Needed: 60,000 a year of the upright pin on which a mower's front caster swivels. It also drops when the mower is lifted, which tells a switch to stop the blades.

Datum: the top of the caster's fork at z = 0, with the mower standing on the ground.
- Fork, of glass-filled nylon: 7.9 mm bore, 11.5 mm long, below the datum. The pin must never work loose in it.
- Two plain bushes, 8.06 mm bore: the lower starts at z = 2, the upper ends at z = 26.
- The mower's weight rests on the lower bush's end face, which is 15 mm across.
- On lifting, the pin drops 8 mm and then hangs on the upper bush.
- A magnet 8 mm across sits on the pin's top, with its lower face at z = 37.
- Load at the ground, 81 mm below the datum and 16 mm behind the axis: 150 N up, 50 N sideways.
- Mud and water.

The pin has to turn, slide, carry weight and catch itself, all in the wet. Stainless 304 suits that, and a simple round part with one collar is quickly made by cold heading; the knurl is rolled and the clip's groove is turned afterwards.

In the fork it is 7.95 mm thick, a press fit of 0.05 mm over 11.5 mm. A smooth pin wouldn't hold for good: nylon creeps, and in the wet it can swell by 0.5%, which widens the bore by 0.04 mm and leaves a fit of only 0.01 mm. So the middle 8 mm of this length has a diamond knurl, rolled up to 8.2 mm over the crests. In the widened bore of 7.94 mm they still bite 0.13 mm deep all round, and nylon that creeps into the valleys holds the pin against both turning and pulling. The program draws the knurl as a plain band, as thick as its crests. Above the fork it runs at 7.84 mm, which leaves 0.22 mm in the bushes, so that some dirt doesn't stop it from dropping. Between the two a collar, 12 mm across and 2 mm thick, fills the space from fork to bush. It puts 150 N on 62 mm², or 2.4 MPa.

A groove for a 7 mm snap clip lies at z = 34. That is 8 mm above the upper bush, so the clip ends the drop. The pin ends 3 mm higher, where the magnet is glued on.

At the lower bush the two loads together bend it with about 4800 N·mm, or 100 MPa, which the steel stands.

The part in OpenSCAD (millimetres):

```openscad
// Caster stem. Here z = 0 is the ground; the brief's datum, the top of the fork, lies at z = 81.

$fn = 96;
eps = 0.01;

CASTER_DROP = 8;
TOWER_Z = [84, 106];
FORK_TOP = 81;
CASTER_STEM_D = 8;

FORK_BOSS_Z = 69.5;
CLIP_Z = TOWER_Z[1] + 1 + CASTER_DROP;
STEM_END = CLIP_Z + 3;
STEM_R = CASTER_STEM_D / 2 - 0.025;     // in the fork
STEM_RUN_R = CASTER_STEM_D / 2 - 0.08;  // in the bushes
STEM_SECTION = [
    [0, FORK_BOSS_Z],
    [STEM_R - 0.5, FORK_BOSS_Z],
    [STEM_R, FORK_BOSS_Z + 0.6],
    [STEM_R, FORK_TOP],
    [6, FORK_TOP],
    [6, TOWER_Z[0] - 1],
    [STEM_RUN_R, TOWER_Z[0] - 1],
    [STEM_RUN_R, STEM_END - 0.5],
    [STEM_RUN_R - 0.5, STEM_END],
    [0, STEM_END]
];
STEM_GROOVE = [7, CLIP_Z, 0.95];  // diameter, z, width

// a rolled diamond knurl that grips the fork, drawn as a plain band over its crests
KNURL_D = 8.2;
KNURL_Z = [FORK_BOSS_Z + 1.75, FORK_TOP - 1.75];

module rod(d, z0, z1) {
    translate([0, 0, z0])
        cylinder(d = d, h = z1 - z0);
}

module clip_groove(d, z, width) {
    difference() {
        rod(2 * d, z, z + width);
        rod(d, z - eps, z + width + eps);
    }
}

difference() {
    union() {
        rotate_extrude()
            polygon(STEM_SECTION);
        rod(KNURL_D, KNURL_Z[0], KNURL_Z[1]);
    }
    clip_groove(STEM_GROOVE[0], STEM_GROOVE[1], STEM_GROOVE[2]);
}
```
